A lantern door hangs on an upright 1.8 mm pin. Two of these parts hold the pin to the body's corner post, one below and one above the door's own hinge tube.

Datum: the post's front face and the body's side face.

- Pin axis: 2.05 mm in front of the post, 2.8 mm in from the side.
- The post's front is flat 0.5 mm nickel silver, 13.5 mm wide.
- The shut door's frame starts 5 mm in from the side, its back 1.05 mm in front of the post. Nothing may touch it.
- The door's tube has a flat tail behind the frame, from 0.5 to 1 mm in front of the post, ending 1 mm short of the tube's ends. It must pass this part as the door swings.
- Loads: 1.1 N of door weight on the lower one, and up to 18 N sideways from the pin, which is sprung.
- At most 30 mm long. 1,000 a year, no dies.

A strip curled round a rod makes the bearing, and its own tail makes the fixing. It is laser cut from 0.5 mm nickel silver, like the post it is soldered to.

The bore is 2.1 mm, 0.3 mm over the pin. A straight tail would end 1.55 mm from the axis, but the post is 2.05 mm away. So the tail is cranked on the brake at 20° before curling and lands flat on the post, with 0.05 mm left for solder. The flat stands 0.55 mm off the post, 0.5 mm clear of the door's frame.

The knuckle is 26 mm long. Its tail is cut back 1 mm at each end, so it passes the tail of the door's tube with about 2 mm between them. The flat left for solder is about 6 x 24 mm; 18 N over that is under 0.2 MPa.

The part in FreeCAD (millimetres):

```python
"""Post knuckle. Its cranked tail stands the hinge off the post by the door's gap.

Origin on the bore's axis, at mid-length: the post's front face is at y = 2.05, the body's side face at x = -2.8.
"""

from math import cos, radians, sin, tan
import FreeCAD as App
import Part
from FreeCAD import Vector

T = 0.5  # all sheet
BEND_R = 0.5  # inside every fold
GAP = 0.05  # solder in a lap
DOOR_GAP = 0.5  # between the shut door and the posts; the flame draws its air round the door and the panes
RUNNING_R = 1.05
CURL_ANGLE, TAIL, TAIL_RELIEF = 300, 7, 1  # the tails lie behind the door, cut back to pass each other
CRANK_ANGLE = 20  # in the tail of a post knuckle
KNUCKLE_L = 26


def leaning(start, lean, length):
    """The point that lies so far up a line which leans inward from start."""
    return start[0] - length * sin(radians(lean)), start[1] + length * cos(radians(lean))


def edges_at(shape, corner):
    """The upright edges whose middle lies at the corner, at mid-length."""
    return [e for e in shape.Edges if e.CenterOfMass.distanceToPoint(Vector(*corner, 0)) < 1e-4]


CURL_START = leaning((0, 0), CRANK_ANGLE, RUNNING_R + T / 2)
FOOT_Y = RUNNING_R + T / 2 + DOOR_GAP - GAP
CRANK_X = CURL_START[0] + (FOOT_Y - CURL_START[1]) / tan(radians(CRANK_ANGLE))

# corners of the fold, on the two faces of the sheet
MITRE = T / 2 * tan(radians(CRANK_ANGLE / 2))
INSIDE = (CRANK_X + MITRE, FOOT_Y - T / 2)
OUTSIDE = (CRANK_X - MITRE, FOOT_Y + T / 2)

bottom = Vector(0, 0, -KNUCKLE_L / 2)
axis = Vector(0, 0, 1)
curl = Part.makeCylinder(RUNNING_R + T, KNUCKLE_L, bottom, axis, CURL_ANGLE - CRANK_ANGLE)
curl = curl.cut(Part.makeCylinder(RUNNING_R, KNUCKLE_L, bottom, axis))
curl.rotate(Vector(0, 0, 0), axis, 90 + CRANK_ANGLE)

points = [
    Vector(x, y, -KNUCKLE_L / 2 + TAIL_RELIEF)
    for x, y in [
        (TAIL, FOOT_Y - T / 2),
        (TAIL, FOOT_Y + T / 2),
        OUTSIDE,
        leaning((0, 0), CRANK_ANGLE, RUNNING_R + T),
        leaning((0, 0), CRANK_ANGLE, RUNNING_R),
        INSIDE,
    ]
]
tail = Part.Face(Part.makePolygon(points + points[:1])).extrude(Vector(0, 0, KNUCKLE_L - 2 * TAIL_RELIEF))
tail = tail.makeFillet(BEND_R, edges_at(tail, INSIDE))
tail = tail.makeFillet(BEND_R + T, edges_at(tail, OUTSIDE))

result = curl.fuse(tail).removeSplitter()
Part.show(result)
```
